Under a toy quadcopter hangs a 30 g camera ball, which the user tilts by hand from level to 30 degrees down. The yoke carries it and comes off the craft without tools.
The ball's centre is the datum, y toward the tail. The ball's radius is 21.8, with flats at x = ±17. Each side has a 7 mm pivot with a 10 mm head starting at x = 20.85, and a foam washer of 13.4 mm, 1.5 thick, seated at x = 16.4, to be squeezed to 1 mm. A slot on top, 3.6 wide, spans 38 degrees: with the ball level, from 4 degrees before the top to 34 degrees behind it.
The belly lies at height 27.1. Two rails on it, 18 long and centred at y = 5.5, are closed at the tail end. Each has a groove 1.7 high, from x = 9 to 11. Two teeth between them reach down to 24.4, with rear faces at y = 19. Landings jolt it. Need: 50,000 a year.

Carrying, clamping and latching can all come from one ABS moulding if the snap is kept gentle.

Two cheeks face each other 34.8 mm apart at the pivots, which squeezes each washer to 1 mm. A chamfer at their lower ends presses the foam in as the ball enters. Solid out to the pivots' heads, the cheeks would be up to 4.8 mm thick, three times the plate, and would sink. So they are cored from outside to a wall of 1.7 mm at the pivots and 1.9 mm at the plate, thinner only toward the edges. A tube 11 mm across is left round each pivot. There the cheek is 3.3 mm thick, and the pivot's head stands 0.15 mm off it. The foam brakes the tilt; where it spreads the cheeks, the heads stop them after those 0.15 mm, with the foam still squeezed to 1.15 mm.

A 1.5 mm plate joins the cheeks, 0.5 mm above the ball. A post 7.8 degrees wide under it runs in the ball's slot and leaves the 30 degrees.

Runners 1.45 mm thick slide into the rails up to their closed ends. Then a tongue in the plate, 8 mm wide, snaps its barb 0.8 mm behind the belly's teeth. The barb sits 15.2 mm from the root, so the strain is 1.5 × 1.5 × 0.8/15.2² = 0.8%, modest for ABS. Slides form the cheeks' outsides and the runners.

Jolts start cracks in ABS at sharp inside corners. So there are radii of 0.5 mm where the cheeks, the runners and the tilt's post meet the plate, round the pivots' tubes, at the tongue's root and before its barb. Under the runners' flanges the radius is 0.3 mm, and the runners' webs stand 0.35 mm off the rails' lips, so that the flanges still lie flat on them. The short corners at the cheeks' back edges and beside the barb stay sharp, as jolts hardly bend the part there.

The model, in CadQuery:

```python
"""Camera yoke."""

import math
import cadquery as cq

DRAFT = 0.7
BELLY_Z = -38
CAMERA_Y = -35.5
CAMERA_Z = -65.1
BALL_R = 21.8
CHEEK_IN, CHEEK_OUT, CHEEK_R, PIVOT_D, PIVOT_HEAD = 17.4, 22.3, 12.2, 7, 10
CHEEK_LEAD = (3, 0.45)
CHEEK_WALL = 1.7  # at the pivots
ROOT_R, FLANGE_R = 0.5, 0.3  # inside corners: in general, and under the runners' flanges
YOKE_TOP, YOKE_PLATE, YOKE_BACK, STOP_ANGLE = BELLY_Z - 3.3, 1.5, -11, 4
RAIL_X, RAIL_LIP, RAIL_Y, RAIL_LONG, RAIL_GAP = 11, 2, -30, 18, 1.7
CATCH_ROOT, CATCH_Y, CATCH_WIDE, CATCH_DEEP = -31.5, -16.5, 8, 0.8
RAIL_BOTTOM = BELLY_Z - RAIL_GAP - 1


def tan(degrees):
    return math.tan(math.radians(degrees))


def prism(plane, corners, half):
    """A polygon on a plane, extruded to both sides."""
    return cq.Workplane(plane).workplane(offset=-half).polyline(corners).close().extrude(2 * half)


def nearest(x, y, z):
    return cq.selectors.NearestToPointSelector((x, y, z))


def feet(part):
    """The inside corners round all that stands on a face."""
    return part.newObject([edge for face in part.faces().vals() for foot in face.innerWires() for edge in foot.Edges()])


def sector(first, last, inner, outer, half):
    """Between two angles from the top of the ball toward its back."""
    at = lambda r, angle: (r * math.sin(math.radians(angle)), r * math.cos(math.radians(angle)))
    return prism("YZ", [at(inner, first), at(inner, last), at(outer, last), at(outer, first)], half)


top, rail_y, back = YOKE_TOP - CAMERA_Z, RAIL_Y - CAMERA_Y, YOKE_BACK - CAMERA_Y
under, belly_z, catch = top - YOKE_PLATE, BELLY_Z - CAMERA_Z, CATCH_Y - CAMERA_Y + 0.2

ball = (
    cq.Workplane("XZ")
    .moveTo(0, -CHEEK_OUT)
    .threePointArc((CHEEK_OUT * math.sqrt(0.5), -CHEEK_OUT * math.sqrt(0.5)), (CHEEK_OUT, 0))
    .lineTo(CHEEK_OUT - 0.5, top)
    .lineTo(0, top)
    .close()
    .revolve(360, (0, 0, 0), (0, 1, 0))
)
# the room between the cheeks, with a radius under the plate
lead_long, lead_deep = CHEEK_LEAD  # it squeezes the washer as the ball goes in
room = prism(
    "XZ",
    [
        (0, -CHEEK_R - lead_long),
        (CHEEK_IN + 2 * lead_deep + (CHEEK_R + lead_long) * tan(0.6), -CHEEK_R - lead_long),
        (CHEEK_IN + (CHEEK_R - lead_long) * tan(0.6), -CHEEK_R + lead_long),
        (CHEEK_IN - under * tan(0.6), under),
        (0, under),
    ],
    CHEEK_OUT,
).edges(nearest(CHEEK_IN, 0, under)).fillet(ROOT_R)
# cored from outside to an even wall, with a tube under the pivot's head
cheek = (
    cq.Workplane("YZ", origin=(CHEEK_IN - 2, 0, 0))
    .moveTo(-CHEEK_R, 0)
    .threePointArc((0, -CHEEK_R), (CHEEK_R, 0))
    .lineTo(CHEEK_R + 0.4, top)
    .lineTo(-CHEEK_R - 0.4, top)
    .close()
    .extrude(2 + CHEEK_WALL)
    .intersect(ball)
    .cut(room)
)
tube_r, tube_long = (PIVOT_HEAD + 1) / 2, CHEEK_OUT - 1.6 - (CHEEK_IN + 1)
tube = cq.Solid.makeCone(
    tube_r + tube_long * tan(DRAFT), tube_r, tube_long, cq.Vector(CHEEK_IN + 1, 0, 0), cq.Vector(1, 0, 0)
)
cheek = feet(cheek.union(cq.Workplane(obj=tube))).fillet(ROOT_R)
cheek = cheek.cut(
    cq.Workplane("YZ", origin=(CHEEK_IN - 1, 0, 0)).circle((PIVOT_D + 0.25) / 2).extrude(CHEEK_OUT - CHEEK_IN + 2)
)

web, flange = RAIL_X - RAIL_LIP - 0.35, RAIL_X - 0.15  # the rail's lip clears the radius under the flange
flange_z = belly_z - RAIL_GAP + 0.05
runner = (
    prism(
        "XZ",
        [
            (web - 1.2, top),
            (web, top),
            (web, flange_z),
            (flange, flange_z),
            (flange, belly_z - 0.2),
            (web - 1.15, belly_z - 0.2),
        ],
        RAIL_LONG / 2,
    )
    .edges(nearest(web, 0, flange_z))
    .fillet(FLANGE_R)
    .translate((0, rail_y - 0.05, 0))
)

yoke = (
    cq.Workplane("XY", origin=(0, (back - CHEEK_R - 0.4) / 2, under))
    .rect(2 * CHEEK_IN + 0.2, back + CHEEK_R + 0.4)
    .extrude(YOKE_PLATE)
    .union(runner)
    .union(runner.mirror("YZ"))
    .union(sector(-STOP_ANGLE + 0.1, STOP_ANGLE - 0.1, BALL_R - 2.5, under + 0.5, 1.4))  # tilt stop
)
yoke = feet(yoke).fillet(ROOT_R)
yoke = yoke.union(cheek).union(cheek.mirror("YZ"))

# a sprung tongue, whose barb is so low that a pull can't lever it off the belly's teeth
slots = (
    cq.Workplane("XY", origin=(0, back, under))
    .rarray(CATCH_WIDE + 1.2, 1, 2, 1)
    .rect(1.2, 2 * (YOKE_BACK - CATCH_ROOT))
    .extrude(YOKE_PLATE)
    .edges("|Z")
    .fillet(ROOT_R)
)
crest = RAIL_BOTTOM + CATCH_DEEP - CAMERA_Z
# its foot is sunk into the tongue, and carries the radius before it
barb = prism(
    "YZ",
    [
        (catch - 1, top),
        (catch, under + 0.5),
        (catch + 1 + (crest - top) / tan(25), top),
        (catch + 1, crest),
        (catch, crest),
        (catch, top),
    ],
    CATCH_WIDE / 2 - 0.5,
).edges(nearest(0, catch, top)).fillet(ROOT_R)

result = yoke.cut(slots).union(barb)
```
